Please design the piece that closes the mouth of a forged winch hook, so that a ring stays in when the rope goes slack. It carries none of the pull, only knocks.

It turns on a 4 mm rivet through a lug on the hook, 3.4 mm thick. The rivet holds 13.5 mm between its heads, and its tail is rolled over against your part. A double torsion spring sits round the rivet on both sides of the lug, 11.4 mm wide in all and 7.6 mm across. Its two legs reach 18 mm from the pivot and push your part outward.

Closed, the part rests against the inside of the hook's tip, about 30 mm from the pivot, where the tip is up to 10 mm thick. A ring pushed from outside must swing it 47° inward. It gets wet, salty and muddy. Quantity: 50,000 a year.

The spring needs cover and the legs need a surface to push on, so the latch is a small channel: a back that closes the mouth and two cheeks that carry the rivet. DC01 sheet of 1 mm is enough for knocks and bends easily to a 1 mm inside radius. A progressive die makes it, and it is zinc plated.

It is 13.5 mm wide outside, to suit the rivet. That leaves 11.5 mm inside for the 11.4 mm spring. It also makes the back wider than the hook's tip, so the latch cannot slip past it sideways.

The back lies 6.8 mm off the pivot, which clears the coils by 2 mm, and ends 29 mm along, where it meets the tip. It starts 4.5 mm below the pivot, so only the rounded ears stand at the rivet. They have a 4.3 mm radius round a 4.2 mm hole.

Toward the free end the cheeks narrow to 4 mm, which takes less of the hook's mouth when the latch folds in.

The part in CadQuery (millimetres):

```python
"""Latch."""

import math
import cadquery as cq


def polar(r, angle, about=(0, 0)):
    return about[0] + r * math.cos(math.radians(angle)), about[1] + r * math.sin(math.radians(angle))


LUG_HOLE = 4.2
LATCH_T, LATCH_W, LATCH_R, LATCH_L, LATCH_BACK, LATCH_EAR, LATCH_NOSE, LATCH_START = 1, 13.5, 1, 29, 6.8, 4.3, 4, 4.5


def channel(length, width, height, thick, radius):
    """A bent U along y, its back on x = 0."""
    outer = (
        cq.Workplane("XY")
        .box(height, length, width, centered=(False, True, True))
        .edges("|Y and <X")
        .fillet(radius + thick)
    )
    inner = (
        cq.Workplane("XY")
        .box(height, length, width - 2 * thick, centered=(False, True, True))
        .edges("|Y and <X")
        .fillet(radius)
        .translate((thick, 0, 0))
    )
    return outer.cut(inner)


def latch_cheek():
    """Side view: the pivot at the origin, the back along -y."""
    nose = LATCH_NOSE - LATCH_BACK
    return (
        cq.Workplane("XY")
        .moveTo(*polar(LATCH_EAR, -25))
        .threePointArc((0, LATCH_EAR), (-LATCH_EAR, 0))
        .lineTo(-LATCH_EAR, -LATCH_START)
        .lineTo(-LATCH_BACK, -LATCH_START)
        .lineTo(-LATCH_BACK, -LATCH_L)
        .lineTo(nose, -LATCH_L)
        .lineTo(nose + 1.5, -LATCH_L / 2)
        .close()
        .moveTo(0, 0)
        .circle(LUG_HOLE / 2)
        .extrude(LATCH_W, both=True)
        .edges("|Z")
        .edges(cq.selectors.NearestToPointSelector((nose, -LATCH_L, 0)))
        .fillet(1)
        .edges("|Z")
        .edges(cq.selectors.NearestToPointSelector((nose + 1.5, -LATCH_L / 2, 0)))
        .fillet(25)
    )


latch = (
    channel(2 * LATCH_L, LATCH_W, 2 * LATCH_BACK, LATCH_T, LATCH_R)
    .translate((-LATCH_BACK, 0, 0))
    .intersect(latch_cheek())
)

result = latch
```
